- One sheet of a servo motor's stator: a twelfth of the ring, with one tooth. Stacks are 75 mm long. The motor takes 12 stacks.
- Datum: the motor's axis.
- Housing: clamps the ring from outside at 60 mm diameter. A 2.5 mm dowel reaches in to radius 29 mm behind one tooth.
- Rotor: 28.4 mm across, running with a 0.5 mm gap.
- Coil: 52 turns of 0.6 mm wire on each tooth, wound before the ring is closed.
- End caps: located on each stack by a 1.3 mm peg at radius 27.4 mm.
- Flux: up to 0.48 mWb in a tooth, at up to 440 Hz.
- The segments must find their places against each other without a jig for each joint.
- 14.4 million sheets a year.

At 14 million a year the sheet has to come off a progressive die. I use 0.5 mm M400-50A with bonding varnish, so a baked stack needs no rivets or welds to short the sheets.

The tooth is 4.6 mm wide: 0.48 mWb / (4.6 x 75 mm) = 1.4 T, below the steel's knee. A wider tooth would take room from the wire. The shoe is 6.4 mm wide and leaves about 1.2 mm between neighbours, which is no hindrance because each tooth is wound alone.

The yoke starts at 26 mm. A round tongue of 0.68 mm radius on one side enters a 0.7 mm groove in the next segment and lines up the ring. The back has a 2.6 mm groove, for the winding machine's jaw and for the dowel. A 1.4 mm hole takes the end cap's peg.

The model, in FreeCAD:

```python
"""Stator lamination."""

import math
import FreeCAD as App
import Part
from FreeCAD import Vector

SHEET = 0.5  # laminations of rotor and stator
ROTOR_D = 28
PUNCH_R = 0.25
BAND_T = 0.2
AIR_GAP = 0.5
BOND = 0.02  # play between tongue and groove, on the radius
TEETH = 12
STATOR_D = 60
GROOVE_W, GROOVE_AT = 2.6, 28.85
TOOTH_W = 4.6
SHOE_W, SHOE_BACK = 6.4, 15.7
YOKE_AT = 26
SLOT_R = 0.4
TONGUE_R, TONGUE_AT = 0.7, 28.4
PEG_HOLE = 1.4
PEG_AT = 27.4
STATOR_BORE = ROTOR_D + 2 * (BAND_T + AIR_GAP)
HALF_PITCH = 180 / TEETH


def tan(degrees):
    return math.tan(math.radians(degrees))


def at_angle(radius, degrees, z=0):
    return Vector(radius * math.cos(math.radians(degrees)), radius * math.sin(math.radians(degrees)), z)


def slot_edge(x, gap):
    """How far from a tooth's middle its half of the slot ends, gap short of the next segment."""
    return x * tan(HALF_PITCH) - gap


def upright_edges(shape):
    return [e for e in shape.Edges if e.BoundBox.ZLength > SHEET / 2]


def segment():
    """One tooth with its shoe and its share of the yoke; the tooth lies along x."""
    wedge = Part.makePolygon([
        Vector(YOKE_AT, -slot_edge(YOKE_AT, 0), 0),
        Vector(STATOR_D, -slot_edge(STATOR_D, 0), 0),
        Vector(STATOR_D, slot_edge(STATOR_D, 0), 0),
        Vector(YOKE_AT, slot_edge(YOKE_AT, 0), 0),
        Vector(YOKE_AT, -slot_edge(YOKE_AT, 0), 0),
    ])
    yoke = Part.Face(wedge).extrude(Vector(0, 0, SHEET))
    yoke = yoke.common(Part.makeCylinder(STATOR_D / 2, SHEET))
    tooth = Part.makeBox(YOKE_AT, TOOTH_W, SHEET, Vector(0, -TOOTH_W / 2, 0))
    shoe = Part.makeBox(SHOE_BACK, SHOE_W, SHEET, Vector(0, -SHOE_W / 2, 0))
    body = yoke.fuse([tooth, shoe])
    body = body.cut(Part.makeCylinder(STATOR_BORE / 2, SHEET)).removeSplitter()
    corners = [e for e in upright_edges(body) if abs(abs(e.CenterOfMass.y) - TOOTH_W / 2) < 0.01]
    body = body.Solids[0].makeFillet(SLOT_R, corners)

    tongue = Part.makeCylinder(TONGUE_R - BOND, SHEET, at_angle(TONGUE_AT, HALF_PITCH))
    groove = Part.makeCylinder(TONGUE_R, SHEET, at_angle(TONGUE_AT, -HALF_PITCH))
    body = body.fuse(tongue).removeSplitter().cut(groove)

    # for the winder's jaw and the dowel
    punch = Part.makeBox(GROOVE_W, GROOVE_W, SHEET, Vector(GROOVE_AT, -GROOVE_W / 2, 0))
    punch = punch.makeFillet(PUNCH_R, upright_edges(punch))
    return body.cut(punch)


peg_hole = Part.makeCylinder(PEG_HOLE / 2, SHEET, Vector(PEG_AT, 0, 0))
lamination = segment().cut(peg_hole).removeSplitter()

result = lamination
Part.show(result)
```
